- The soft part of a carrying handle on a radio handset, held on the handle's wire.
- Datum: middle of the handle's crossbar; x along it, y away from the handset, mm.
- Wire: stainless steel, 4 across. The crossbar ends in bends of 6 radius at the wire's centre, and the legs run toward −y at x ±40.
- Fingers close round the crossbar, between the legs.
- It carries 640 g, about 6.3 N, and must not turn or slide on the wire.
- Sweat, sun and dry outdoor use.
- One for each handset, 5,000 a year.

A bare 4 mm wire cuts into the fingers. The grip brings the crossbar to about 9 × 9, with its long edges rounded by 2.4. That leaves 2.4 to 3.4 of soft material round the wire, even enough to fill and cool well.

TPE is injected round the bent wire, so there is no slit to open and no glue. A sleeve pushed on later would have to pass the bends.

The grip is 88 long and runs round both corners, with short ears reaching 8.5 down the legs. The bent wire inside them stops the grip from turning or sliding, whether or not the TPE bonds to the steel. The ears are 8 wide, which leaves 2 of cover on each side of a leg. Between them the underside stays at 4.4 from the wire's centre, so the fingers keep their room.

CAD program (CadQuery, mm):

```python
"""Handle grip."""

import cadquery as cq

HANDLE_X, HANDLE_D, HANDLE_BEND = 40, 4, 6
GRIP = [(HANDLE_X + 4, 4.6, 6), (HANDLE_X + 4, -8.5, 2.8), (HANDLE_X - 4, -8.5, 2.8), (HANDLE_X - 7, -4.4, 3)]


def both(half):
    """An outline from its right half."""
    return [*half, *[(-x, *rest) for x, *rest in reversed(half) if x]]


def grip_body():
    corners = both(GRIP[::-1])
    grip = cq.Workplane("XY").polyline([(x, y) for x, y, _ in corners]).close().extrude(4.5, both=True)
    for x, y, radius in corners:
        grip = grip.edges(cq.selectors.NearestToPointSelector((x, y, 0))).fillet(radius)
    return grip.faces("|Z").edges().fillet(2.4)


def grip_insert():
    """The handle's wire inside the grip; y runs up the handle's legs."""
    foot = -20
    path = (
        cq.Workplane("XY")
        .moveTo(HANDLE_X, foot)
        .lineTo(HANDLE_X, -HANDLE_BEND)
        .tangentArcPoint((HANDLE_X - HANDLE_BEND, 0), relative=False)
        .lineTo(HANDLE_BEND - HANDLE_X, 0)
        .tangentArcPoint((-HANDLE_X, -HANDLE_BEND), relative=False)
        .lineTo(-HANDLE_X, foot)
    )
    return cq.Workplane("XZ", origin=(HANDLE_X, foot, 0)).circle(HANDLE_D / 2).sweep(path)


result = grip_body().cut(grip_insert())
```
